This piece fills a keystone opening and holds a USB socket. Datum: port centre on the visible face; y rearward, z up, mm.

- Opening: 14.7 wide, z 8.0 to −11.3. Its edges are 1.5 to 2.0 thick, backs at y 8.7. The face window suits a 14.5 × 16.0 nose.
- Socket, from behind: 5.72 × 13.1, mouth at y 0.2.
- Its board: x −2.86 to −4.06, 13 high. Stop its front edge at y 10.25.
- Two rear covers, together 15.7 wide, z −10.3 to 9.3, butt at y 24. Their tabs reach forward to y 17, outer faces at x ±6.74, z −7 to 8. Each has barbs 2.6 wide and 0.45 high at z 4.1 and −3.1, holding faces at y 19.06.

It enters from behind, holds 50 N either way and releases under one finger. Dry rooms, V-0, white. We need 100,000 a year; side slides are allowed.

The piece must be a spring, a socket guide and a clean face at once, so I mould it in flame-retardant ABS with walls of mostly 1.2 mm. The cavity draws off the nose and the core out of the rear; four slides free the lug, latch and side windows.

A fixed lug takes the upper edge and a hooked arm the lower one. Both hold at y = 6.6, which leaves 0.1 mm beside a 2.0 mm panel. The arm is 11.4 × 1.7 mm and 15.4 mm long to the hook. Clearing the edge bends it 1.3 mm: 1.5 × 1.7 × 1.3 / 15.4² = 1.4 % strain. A finger pressing nearer the root brings about 1.8 %. The free arm stands 0.3 mm too far out, so the opening keeps it pressed.

Six ribs lead the socket in, and the three on the board's side stop the board at y = 10.25. Windows 2.8 × 1.2 mm take the barbs, with 0.04 mm behind their holding faces. Lead-ins at the rear edge guide the tabs in.

The model, in CadQuery:

```python
"""Front housing."""

from math import radians, tan
import cadquery as cq

LENGTH, SEAM = 34.5, 24
WALL, EDGE_R, SMALL_R, BREAK, DRAFT, PLAY = 1.2, 0.5, 0.3, 0.2, 0.5, 0.1
SLOPE = tan(radians(DRAFT))
PORT_W = 5.12
PORT_H = 12.5
LEAD_IN = 0.3
SHELL_T = 0.3
SHELL_W, SHELL_H = PORT_W + 2 * SHELL_T, PORT_H + 2 * SHELL_T
BOARD_L = 14
BOARD_ENDS = ((LENGTH - BOARD_L) / 2, (LENGTH + BOARD_L) / 2)
NOSE_W, NOSE_H, SHOULDER = 14.5, 16, 8.7  # keystone face
PANEL_T, OPENING_H = 2, 19.3  # keystone opening at the latch, in panels of 1.5 to 2
CATCH = SHOULDER - PANEL_T - PLAY
BODY_W, TOP, BELLY, HEEL, STEP_Y, HEEL_Y = 15.8, 9.2, -8.2, -10.8, 10, 17
WINDOW_W, WINDOW_H = SHELL_W + 2 * PLAY, SHELL_H + 2 * PLAY
LUG_W, LUG_H, LUG_L, LUG_TOP = 10, 1.8, 1.2, 0.9
ARM_W, PAD_Y, PAD_L, PAD_H = 11.4, 10.2, 3, 0.6
ARM_T, ARM_ROOT, ROOT_Z, ARM_SLIT = 1.7, 22, -11.4, 1
PRELOAD = 0.3  # the opening's edge holds the arm in by so much
HOOK_W, HOOK_H, HOOK_L, HOOK_NOSE, HOOK_R = 8, 1, 2.9, 0.3, 4
SNAP_Y, SNAP_L, SNAP_W, SNAP_Z = 19.1, 1.2, 2.8, (4.1, -3.1)  # the windows' rear edge, size and heights
RIB_T, RIB_Z = 1.2, 5.3
CATCH_Z = NOSE_H / 2 - OPENING_H - PRELOAD
AXIS = HOOK_H - CATCH_Z


def prism(outline, width):
    """An outline, extruded evenly to both sides of its plane."""
    return cq.Workplane("YZ", origin=(-width / 2, 0, 0)).polyline(outline).close().extrude(width)


def lengthwise(width, bottom, top, front, rear, radius=EDGE_R):
    """A length of the front housing, drafted toward the face."""
    grow = 2 * (rear - SHOULDER) * SLOPE
    section = cq.Sketch().rect(width + grow, top - bottom + grow).vertices().fillet(radius + grow / 2).reset()
    return (
        cq.Workplane("XZ", origin=(0, rear, (top + bottom) / 2))
        .placeSketch(section)
        .extrude(rear - front, taper=DRAFT)
    )


def arm(y, inward=0):
    """A point of the latch's profile, measured from the arm's outer face."""
    return y, CATCH_Z + (ROOT_Z - CATCH_Z) * (y - CATCH) / (ARM_ROOT - CATCH) + inward


roof, tip = NOSE_H / 2, CATCH - HOOK_L

# Heel, hollowed to two cheeks that guard the latch
hollow = (
    cq.Workplane("ZX", origin=(0, HEEL_Y, 0))
    .rect(2 * AXIS, ARM_W + 2 * ARM_SLIT)
    .extrude(ARM_ROOT - HEEL_Y, taper=DRAFT)
)
housing = lengthwise(BODY_W, HEEL, 0, HEEL_Y, SEAM).cut(hollow)

# Body, shoulder and nose
housing = (
    housing.union(lengthwise(BODY_W, BELLY, TOP, STEP_Y, SEAM))
    .union(lengthwise(BODY_W, BELLY, roof, SHOULDER, STEP_Y))
    .union(lengthwise(NOSE_W, -roof, roof, 0, SHOULDER))
    .faces("<Y").edges().fillet(SMALL_R)
)

# Fixed lug, with rounded ends
lug = (
    prism([(CATCH, roof - PLAY), (CATCH, roof + LUG_H), (CATCH - LUG_TOP, roof + LUG_H), (CATCH - LUG_L, roof - PLAY)], LUG_W)
    .edges("|X").edges(">Z").edges("<Y").fillet(SMALL_R)
    .faces("|X").edges("not(>Y or <Z)").fillet(BREAK)
)
housing = housing.union(lug)

# Latch: the arm with its finger pad and a rounded root
latch = prism(
    [arm(SEAM), arm(PAD_Y + PAD_L + PAD_H), arm(PAD_Y + PAD_L, -PAD_H), arm(PAD_Y, -PAD_H), arm(PAD_Y, ARM_T), arm(SEAM, ARM_T)],
    ARM_W,
)
housing = (
    housing.union(latch)
    .edges(cq.selectors.NearestToPointSelector((0, *arm(ARM_ROOT, ARM_T))))
    .fillet(EDGE_R)
)

# Its hook: a curved ramp meets the opening's edge as the coupler swings in about its lug; the tip stops on the nose
hook = (
    cq.Workplane("YZ", origin=(-HOOK_W / 2, 0, 0))
    .moveTo(*arm(tip, ARM_T - HOOK_NOSE))
    .radiusArc((CATCH, -AXIS), -HOOK_R)
    .lineTo(*arm(CATCH))
    .lineTo(*arm(PAD_Y))
    .lineTo(*arm(PAD_Y, ARM_T))
    .lineTo(*arm(tip, ARM_T))
    .close()
    .extrude(HOOK_W)
)
housing = housing.union(hook)

# Room inside, with lead-ins for the tabs and the socket; port window and snap windows
nose_room = (
    lengthwise(NOSE_W - 2 * WALL, WALL - roof, roof - WALL, WALL, SHOULDER + WALL)
    .faces("<Y").edges().fillet(SMALL_R)
)
housing = (
    housing.cut(nose_room)
    .cut(lengthwise(BODY_W - 2 * WALL, BELLY + WALL, roof - WALL, SHOULDER + WALL, STEP_Y + WALL, PLAY))
    .cut(lengthwise(BODY_W - 2 * WALL, BELLY + WALL, TOP - WALL, STEP_Y + WALL, SEAM, PLAY))
)
rim = cq.selectors.BoxSelector(
    (-BODY_W / 2 + WALL / 2, SEAM - PLAY, BELLY + WALL / 2),
    (BODY_W / 2 - WALL / 2, SEAM + PLAY, TOP - WALL / 2),
)
housing = housing.edges(rim).chamfer(LEAD_IN)

funnel = [(SHOULDER, -WINDOW_H / 2), (SHOULDER, WINDOW_H / 2), (STEP_Y + WALL, roof - WALL + EDGE_R), (STEP_Y + WALL, BELLY + WALL)]
port_window = (
    cq.Workplane("XZ")
    .rect(WINDOW_W, WINDOW_H)
    .extrude(-WALL - SMALL_R)
    .edges("|Y").fillet(SMALL_R)
)
snap_windows = (
    cq.Workplane("XY")
    .pushPoints([(0, SNAP_Y - SNAP_L / 2, z) for z in SNAP_Z])
    .box(2 * BODY_W, SNAP_L, SNAP_W)
)
housing = housing.cut(prism(funnel, WINDOW_W)).cut(port_window).cut(snap_windows)

# Six ribs lead the front socket in and stop the board
rib = (BODY_W - WINDOW_W) / 2 - WALL + BREAK
ribs = (
    cq.Workplane("ZX", origin=(0, WALL, 0))
    .rarray(RIB_Z, WINDOW_W + rib, 3, 2)
    .rect(RIB_T, rib)
    .extrude(BOARD_ENDS[0] - WALL, taper=DRAFT)
    .faces(">Y").edges("|Z")
    .filter(lambda e: abs(e.Center().x) < WINDOW_W / 2 + SMALL_R)
    .chamfer(LEAD_IN)
)

result = housing.union(ribs)
```
